- The front end of a fire nozzle's sliding sleeve. Sleeve forward: a clean jet. Sleeve 30 mm back: fog.
- Datum: the sleeve's front shoulder, 132 mm across.
- Ahead of it the sleeve has a spigot 14 mm long: first a 4 mm thread relief, 117.6 mm across, then 10 mm of M120 x 1.5 male thread. Inside that, a lip of 96.2 mm bore and 104.2 mm outside reaches 18.8 mm forward.
- Water: 41 L/s at about 40 m/s, as a hollow sheet.
- With the sleeve back, the sheet leaves a fixed 90 mm edge, 21 mm ahead of the datum, and spreads outward at 45°.
- With it forward, the sheet follows the lip's bore and should touch nothing after it.
- Dirty water, knocks on the ground, hand replacement.
- 30 a year.

One ring has to stay out of the jet's way and still break up the fog. I turn it from 6061 tube, which is light on a moving sleeve. The slots are milled afterwards.

The thread is M120 x 1.5, 16 mm deep, so the ring seats on the shoulder before the thread runs out. The outside is 132 mm, flush with the sleeve, and the ring is 37 mm long.

Past the lip the bore is 98 mm, nearly 1 mm clear of the jet all round. From 25 mm ahead of the shoulder it flares at 45° to 110 mm. A sheet that leaves the 90 mm edge at 45° meets the flare exactly at its start and runs along it.

At the flare's end stand 24 teeth, 6 mm high, with 8 mm slots between them. The slots let water out as a wide cone. The teeth, about 6 mm wide at their inner edge, break up the rest and throw it into the middle.

The part in CadQuery (millimetres):

```python
"""Nozzle ring. With the sleeve drawn back, the sheet opens along the flared mouth: the slots let it out as a wide cone, and the teeth break it up and fill the cone's core."""

import cadquery as cq

SLIDE_D = 96
SLEEVE_D = 132
RING_L = 37
RING_THREAD = 120
RING_PITCH = 1.5
RING_SPIGOT = 14
RING_DEPTH = 19
FOG_TEETH, FOG_TOOTH_R, FOG_TOOTH_H, FOG_SLOT = 24, 55, 6, 8
RING_THREAD_L = RING_SPIGOT + 2


def half_section(points):
    """The section of a round piece from (radius, z) points."""
    return cq.Workplane("XZ").polyline(points).close()


r, thread, core, bore = SLEEVE_D / 2, RING_THREAD / 2, (RING_THREAD - RING_PITCH) / 2, SLIDE_D / 2 + 1
floor = RING_L - FOG_TOOTH_H
part = half_section([(thread, 0), (r, 0), (r, floor), (r - 3, RING_L), (FOG_TOOTH_R + 1, RING_L), (FOG_TOOTH_R, floor), (bore, floor + bore - FOG_TOOTH_R), (bore, RING_DEPTH),
                     (core, RING_DEPTH), (core, RING_THREAD_L), (thread, RING_THREAD_L)]).revolve(360, (0, 0, 0), (0, 1, 0))
slots = (
    cq.Workplane("XY", origin=(0, 0, floor))
    .polarArray(FOG_TOOTH_R + 5, 0, 360, FOG_TEETH)
    .rect(20, FOG_SLOT)
    .extrude(FOG_TOOTH_H)
)

result = part.cut(slots)
```
